Three AA cells lie side by side, 14.8 mm apart, in the back of a toy robot, and a plate at each end of the row's circuit has to touch one cell and pass its current to a lead. The plate stands against the bay's end wall, behind posts that leave 0.8 mm for it, and the cell's axis is 7.3 mm above the bay's floor. The floor is 1.5 mm thick. It has two slots under each plate, 3.2 by 1.05 mm, 2.6 mm to either side of the cell's axis. A rib stands in the gap to the next plate, which must be 2 mm. One of the two plates carries a soldered cell spring, which pushes with about 6 N; the current is at most 1.1 A. Cells may leak or sweat, and the toy gets dropped. Yearly number: 120,000.

A flat blank does the whole job: 0.5 mm DC01 strip, blanked, tumbled to take off the burr, then nickel plated against damp and for soldering. It slips into the 0.8 mm behind the posts.

The plate is 12.8 mm wide, the cell pitch less the 2 mm gap. At 11.5 mm high it reaches well past the cell's axis at 7.3 mm, so the terminal or the spring always lands on metal.

Two tags, 3 mm wide, go through the floor's slots. One is folded flat under the floor once the plate is in, so a drop cannot lift it. The other stays straight, 3.6 mm long, and passes 2.1 mm beyond the floor for the lead. Keeping them apart means that the fold is not soldered and the solder joint is not bent.

The spring's 6 N goes straight into the wall behind, so the plate needs no stiffening. Its free corners are rounded.

The part in FreeCAD (millimetres):

```python
"""End contact."""

import math
import FreeCAD as App
import Part
from FreeCAD import Vector

CELL_PITCH = 14.8
CONTACT_T, CONTACT_H, CONTACT_GAP, BAY_WALL = 0.5, 11.5, 2, 1.5  # a rib stands in the gap between two contacts
TAG_W, TAG_FOLD, TAG_AT, SOLDER_TAG_L = 3, 2.5, 2.6, 3.6
TOP = App.Placement()
SIDE = App.Placement(Vector(0, 0, 0), App.Rotation(Vector(1, 1, 1), 120))  # x along Y, y along Z


def outline(points, height=0.0):
    """A closed wire through corners (u, v, radius)."""
    corners = [Vector(p[0], p[1], height) for p in points]
    stops = []
    for a, b, c, point in zip(corners[-1:] + corners[:-1], corners, corners[1:] + corners[:1], points):
        if len(point) > 2:
            u, v = (b - a).normalize(), (c - b).normalize()
            turn = u.getAngle(v)
            run = point[2] * math.tan(turn / 2)
            middle = b + (v - u).normalize() * (run * math.tan(turn / 4))
            stops.append((b - u * run, middle, b + v * run))
        else:
            stops.append((b,))
    edges = []
    for stop, following in zip(stops, stops[1:] + stops[:1]):
        if len(stop) > 1:
            edges.append(Part.Arc(*stop).toShape())
        edges.append(Part.LineSegment(stop[-1], following[0]).toShape())
    return Part.Wire(edges)


def prism(plane, points, h0, h1):
    """An outline extruded from height h0 to h1."""
    solid = Part.Face(outline(points, h0)).extrude(Vector(0, 0, h1 - h0))
    return solid.transformed(plane.toMatrix())


def contact_tags(cells):
    """Where a contact's locking tags and its solder tag lie along it."""
    return ([-TAG_AT], [TAG_AT]) if cells == 1 else ([-CELL_PITCH / 2, CELL_PITCH / 2], [])


def contact_outline(cells, locking_l=0.0):
    """From the bay's floor upward, with its tags through the floor; the locking tags only if their length is given."""
    half, (locking, solder) = (cells * CELL_PITCH - CONTACT_GAP) / 2, contact_tags(cells)
    tags = [(u, locking_l) for u in locking if locking_l] + [(u, SOLDER_TAG_L) for u in solder]
    lower = [p for u, long in tags for p in ((u - TAG_W / 2, 0), (u - TAG_W / 2, -long, 0.4), (u + TAG_W / 2, -long, 0.4), (u + TAG_W / 2, 0))]
    return [(-half, 0, 0.5), *lower, (half, 0, 0.5), (half, CONTACT_H, 1), (-half, CONTACT_H, 1)]


cells = 1

t, under = CONTACT_T, -BAY_WALL
folded = [(0.2, 0), (under, 0, t), (under, -TAG_FOLD), (under - t, -TAG_FOLD), (under - t, t, 2 * t), (0.2, t)]
plate = prism(TOP, contact_outline(cells), 0, t)
plate = plate.fuse([prism(SIDE, folded, u - TAG_W / 2, u + TAG_W / 2) for u in contact_tags(cells)[0]])

result = plate.removeSplitter()
Part.show(result)
```
